- Lifts a small rear-view camera above the equipment on a robot's shelf.
- Stands on a 3.04 mm plate with two 3.4 mm holes, 16 mm apart across the view; M3 × 8 screws come from below.
- Camera: 26 × 26 mm, 25 g, two M3 threads in its back, 16 mm apart at mid-height.
- A computer 28 mm high begins 6 mm to one side of the lens's axis, from 11 to 111 mm ahead of the lens. The camera should see at least 10° downward over it. A hub on the computer reaches 54 mm above the plate, up to 110 mm ahead of the lens; it may hide the ground on that side, but not the horizon.
- While the robot drives, the plate is not level: it rises by 4° in the direction in which the camera looks.
- An aerial 13 mm thick stands 126 mm ahead of the lens, 3 mm beside its axis, and reaches 157 mm above the plate.
- A snagged lead may pull with 20 N at the camera.
- Indoors, dusty. 2 a year.

The plate's slope of 4° adds to each look downward. To look 10° down past the computer's far edge, the lens must stand 28 + 111 × tan 14° = 56 mm above the plate. To see the horizon over the hub, it must stand at 54 + 110 × tan 4° = 62 mm.

The lens stands at 65 mm. That clears the hub by 3 mm and gives 14° over the computer. A post 10 mm shorter holds the lens 7 mm too low: the hub then hides the horizon on its side, and the view over the computer is 9.7° down.

The aerial hides a strip about 6° wide near the middle of the picture. The driver must turn the robot a little to see what is behind it.

The post is a piece of 25.4 × 6.35 mm 6061 flat bar, 78 mm long, and needs no bending or welding. It is nearly as wide as the camera and ends level with its top. Two 3.4 mm holes at 65 mm take the camera's screws, and two M3 threads in the foot take those from the plate, which enter 5 mm.

The 20 N pull gives 1.3 N m at the foot. Over half the bar's thickness that loads each screw with about 205 N, and the drilled section with about 8 MPa, which screws and bar bear easily.

The model, in build123d:

```python
"""Camera post."""

from collections import namedtuple
from build123d import *

UP = (0, 0, 1)
BACK = (0, -1, 0)
STANDING = (Align.CENTER, Align.CENTER, Align.MIN)
BOTH = (1, -1)
PLATE = 6.35
THREAD_PITCH = {3: 0.5, 4: 0.7, 5: 0.8, 6: 1.0, 8: 1.25}
CLEAR = {3: 3.4, 4: 4.5, 5: 5.5, 6: 6.6, 8: 9.0}
CAMERA_POST_W = 25.4
CAMERA_POST_H = 78  # lifts the lens to 65, where it sees the horizon over the hub
Bore = namedtuple("Bore", "at along d depth tap ream lead_in", defaults=(0, False, 0))


def drilled(points, along, d, depth, lead_in=0):
    return [Bore(tuple(p), tuple(along), d, depth, lead_in=lead_in) for p in points]


def tapped(points, along, m, thread, spare=3):
    """Threaded so deep, and drilled `spare` pitches deeper."""
    return [Bore(tuple(p), tuple(along), m, thread + spare * THREAD_PITCH[m], thread) for p in points]


def core_drill(m):
    return round(m - THREAD_PITCH[m] + 0.01, 1)


def drill(holes):
    """Cuts the listed holes, with their drill points, from the part that is being built."""
    cutters = []
    for h in holes:
        r = (core_drill(h.d) if h.tap else h.d) / 2
        mouth = [(h.d / 2, 0), (h.d / 2, h.tap), (r, h.tap)] if h.tap else [(r + h.lead_in, 0), (r, h.lead_in)] if h.lead_in else [(r, 0)]
        half = Wire.make_polygon([(x, 0, z) for x, z in [(0, 0), *mouth, (r, h.depth), (0, h.depth + 0.6 * r)]])
        cutters.append(Solid.revolve(Face(half), 360, Axis.Z).moved(Plane(h.at, z_dir=h.along).location))
    add(cutters, mode=Mode.SUBTRACT)


CAMERA_SIDE = 26
CAMERA_HOLES = 16
PAIR = [(s * CAMERA_HOLES / 2, 0) for s in BOTH]
SIDE_CAMERA_Z = CAMERA_POST_H - CAMERA_SIDE / 2
CAMERA_POST_HOLES = tapped([(*p, 0) for p in PAIR], UP, 3, 7) + drilled([(x, PLATE / 2, SIDE_CAMERA_Z) for x, _ in PAIR], BACK, CLEAR[3], PLATE + 0.5)

with BuildPart() as post:
    Box(CAMERA_POST_W, PLATE, CAMERA_POST_H, align=STANDING)
    drill(CAMERA_POST_HOLES)

result = post.part
```
